Left half of a small rover's rear gearbox; 5 a year. Datum: middle of the rear axle, x right, y forward, z up (mm). The halves meet at x = 0.

- Differential on the axle: gear 44.4 across, outer face x = −13.2; four screw heads on radius 12.5, 1.8 high; bearing 10 × 15 × 4 from x = −13.7; a 5 mm shaft leaves to the left.
- Countershaft at y −16.6, z 21.3: pinion 12 across; bearing 5 × 11 × 4 from x = −14.2, loaded up to 65 N.
- Right half: screws at (y, z) = (−25.5, −13), (34, −2), (5, 27.5); 3 mm dowels at (41, −9), (−33, −13.3).
- Motor behind this half, along x at y −42, z 12: can 35.8 across, from x = 6 to −48, 0.7 clear of the countershaft's barrel.
- Chassis floor z = −17, screws at x −12, y 28 and 42. Tower on z = 8, screw at y 41. Motor guard under z = −18, screw at y −32.5.
- Suspension arm 28 wide on a 3 mm pin along y at x −34, z −14; the pin stays still here.
- Grit, damp, 45 °C.

Two bearings must sit true to each other in a shape with a drum, two mounting blocks and two lugs. At five a year that means PA12 sintered from powder, with 0.7 mm of stock on the seats' diameters, which are then bored in one set-up with the dowel holes.

- The seats finish at 14.95 and 10.95 mm, 0.05 under the bearings, so the outer rings stay put. They are 4.4 deep for 4 mm bearings, which leaves end play. The 65 N presses on 11 × 4 mm, or 1.5 MPa.
- The gear runs in a 45.6 mm bore, 0.6 clear all round, inside a 1.8 mm wall that keeps grit out.
- A ring groove 2 mm deep lets the differential's screw heads pass.
- The countershaft's bore ends blind, 1 mm short of the outside.
- The arm's lugs are 5 thick and reamed to 3.0, so the pin turns in the arm and not here.
- The dowel holes are 3.05, a slip fit, so that the halves part.

CAD program (build123d, mm):

```python
"""Gear case left. The blank, as sintered, has stock in its seats and lugs, and no pin holes."""

import math
from build123d import *

TYRE_D = 76
AXLE_Z = TYRE_D / 2
SIDES = (-1, 1)
RUN = 0.25  # play of a printed running fit
PILOT = 2.3
CLEAR = 3.3
PRESS = 0.05  # a bearing's seat in nylon is so much smaller
STOCK = 0.7  # on the diameter of a sintered seat, for boring or turning it
HINGE_D = 3
REAM_STOCK = 0.4
SMALL_BEARING, DIFF_BEARING = (5, 11, 4), (10, 15, 4)  # MR115 and 6700: bore, outside, width
BEARING_W = SMALL_BEARING[2]
SMALL_SEAT, DIFF_SEAT = SMALL_BEARING[1] - PRESS, DIFF_BEARING[1] - PRESS
LEAD_IN = 0.3
END_PLAY = 0.4
MOTOR_AT = (-42, 12)
MODULE = 0.6
PINION_TEETH = 18
GEAR_TEETH = 72
GEAR_W = 5
PINION_D = MODULE * (PINION_TEETH + 2)
CENTRES = MODULE * (PINION_TEETH + GEAR_TEETH) / 2
COUNTER_ANGLE = math.degrees(math.atan2(MOTOR_AT[1], MOTOR_AT[0]) - math.acos(math.hypot(*MOTOR_AT) / 2 / CENTRES))
COUNTER_AT = (CENTRES * math.cos(math.radians(COUNTER_ANGLE)), CENTRES * math.sin(math.radians(COUNTER_ANGLE)))
COUNTER_BEARINGS = (-18.2, 6.8)  # their left faces
SIDE_BACK = 8
SHIM_ROOM = 0.2
DIFF_HALF = SIDE_BACK + SHIM_ROOM
DIFF_SCREW_R = 12.5
NECK_STEP = 0.5
RING_X = -DIFF_HALF - GEAR_W  # the differential gear's outer face
CASE_HALF, CASE_WALL, CASE_ROOM_R = 20, 1.8, 22.8
CASE_PINS = [(41, -9), (-33, -13.3)]
CASE_PIN_D = 3
CASE_PIN_DEPTH = 6.5
CASE_PIN_TIGHT, CASE_PIN_SLIP = CASE_PIN_D - PRESS, CASE_PIN_D + 0.05  # in the right half, and in the left
CASE_SCREW_X = 2.5 - CASE_HALF
CASE_SCREWS = [(-25.5, -13), (34, -2), (5, 27.5)]
NOSE_Y, NOSE_TOP = 47, 8  # the block that sits in the tub
TAIL_Y, TAIL_Z = -37, (-18, -8.5)  # the block that takes the motor guard
MOUNT_X, NOSE_SCREW_Y, TOWER_SCREW_Y, GUARD_SCREW_Y = 12, (28, 42), 41, -32.5
ARM_X = 34
ARM_Z = -14
ARM_INNER = 14
LUG_T = 5
FLOOR_Z = 21
X, Y, Z = Vector(1, 0, 0), Vector(0, 1, 0), Vector(0, 0, 1)
CUT = Mode.SUBTRACT
ON_FLOOR = (Align.CENTER, Align.CENTER, Align.MIN)


def block(x, y, z, mode=Mode.ADD):
    """A box between two values on each axis."""
    with Locations(tuple(sum(span) / 2 for span in (x, y, z))):
        Box(*(abs(span[1] - span[0]) for span in (x, y, z)), mode=mode)


def rod(start, way, d, length, mode=Mode.ADD):
    """A cylinder from start along way."""
    with Locations(Plane(start, z_dir=way)):
        Cylinder(d / 2, length, align=ON_FLOOR, mode=mode)


def bore(start, way, d, depth):
    rod(start, way, d, depth, CUT)


def seat(start, way, d, depth, lead=LEAD_IN):
    """A bore with a lead-in chamfer."""
    bore(start, way, d, depth)
    with Locations(Plane(start, z_dir=way)):
        Cone(d / 2 + lead, d / 2, lead, align=ON_FLOOR, mode=CUT)


def discs(circles, plane):
    """Overlapping circles (centre, radius) on a plane."""
    with BuildSketch(plane) as sketch:
        for centre, radius in circles:
            with Locations(centre):
                Circle(radius)
    return sketch.sketch


def across(x):
    return Plane.YZ.offset(x)


def arm_lugs(side, root, hole, y=0, z=0):
    """Adds the two lugs that carry a lower arm's hinge pin."""
    for way in SIDES:
        inner = y + way * (ARM_INNER + RUN)
        block((side * root, side * ARM_X), (inner, inner + way * LUG_T), (z + ARM_Z - 4, z + ARM_Z + 4))
        rod((side * ARM_X, inner, z + ARM_Z), Y * way, 8, LUG_T)
    bore((side * ARM_X, y - 2 * ARM_INNER, z + ARM_Z), Y, hole, 4 * ARM_INNER)


def gear_case_body(side, width, blank):
    """Adds what the two halves have alike: drum, nose, tail, arm lugs, and the holes for the dowel pins and the chassis screws."""
    drum = [((0, 0), CASE_ROOM_R + CASE_WALL), (COUNTER_AT, PINION_D / 2 + 2.4), *((at, 4) for at in CASE_SCREWS)]
    extrude(discs(drum, across(0)), side * width)
    block((0, side * CASE_HALF), (ARM_INNER + RUN, NOSE_Y), (FLOOR_Z - AXLE_Z, NOSE_TOP))
    block((0, side * CASE_HALF), (TAIL_Y, -ARM_INNER - RUN), TAIL_Z)
    arm_lugs(side, 10, HINGE_D - blank * REAM_STOCK)
    for at in [] if blank else CASE_PINS:
        bore((0, *at), X * side, CASE_PIN_TIGHT if side > 0 else CASE_PIN_SLIP, CASE_PIN_DEPTH)
    for y in NOSE_SCREW_Y:
        bore((side * MOUNT_X, y, FLOOR_Z - AXLE_Z), Z, PILOT, 8)
    bore((side * MOUNT_X, TOWER_SCREW_Y, NOSE_TOP), -Z, PILOT, 8)
    bore((side * MOUNT_X, GUARD_SCREW_Y, TAIL_Z[0]), Z, PILOT, TAIL_Z[1] - TAIL_Z[0])


blank = False

room, stock = -RING_X + NECK_STEP, blank * STOCK
with BuildPart() as case:
    gear_case_body(-1, CASE_HALF, blank)
    seat((0, 0, 0), -X, 2 * CASE_ROOM_R, room)
    bore((0, *COUNTER_AT), -X, PINION_D + 1.2, -COUNTER_BEARINGS[0] - BEARING_W)
    with BuildSketch(across(-room)):  # the differential's screw heads run here
        Circle(DIFF_SCREW_R + 2.7)
        Circle(DIFF_SCREW_R - 2.7, mode=CUT)
    extrude(amount=-2, mode=CUT)
    seat((-room, 0, 0), -X, DIFF_SEAT - stock, BEARING_W + END_PLAY)
    bore((0, 0, 0), -X, DIFF_BEARING[1] - 2, CASE_HALF)
    seat((COUNTER_BEARINGS[0] + BEARING_W, *COUNTER_AT), -X, SMALL_SEAT - stock, BEARING_W + END_PLAY)
    bore((0, *COUNTER_AT), -X, SMALL_BEARING[1] - 2, CASE_HALF - 1)
    for y, z in CASE_SCREWS:
        bore((0, y, z), -X, CLEAR, CASE_HALF)
        bore((CASE_SCREW_X, y, z), -X, 6, CASE_HALF)

result = case.part
```
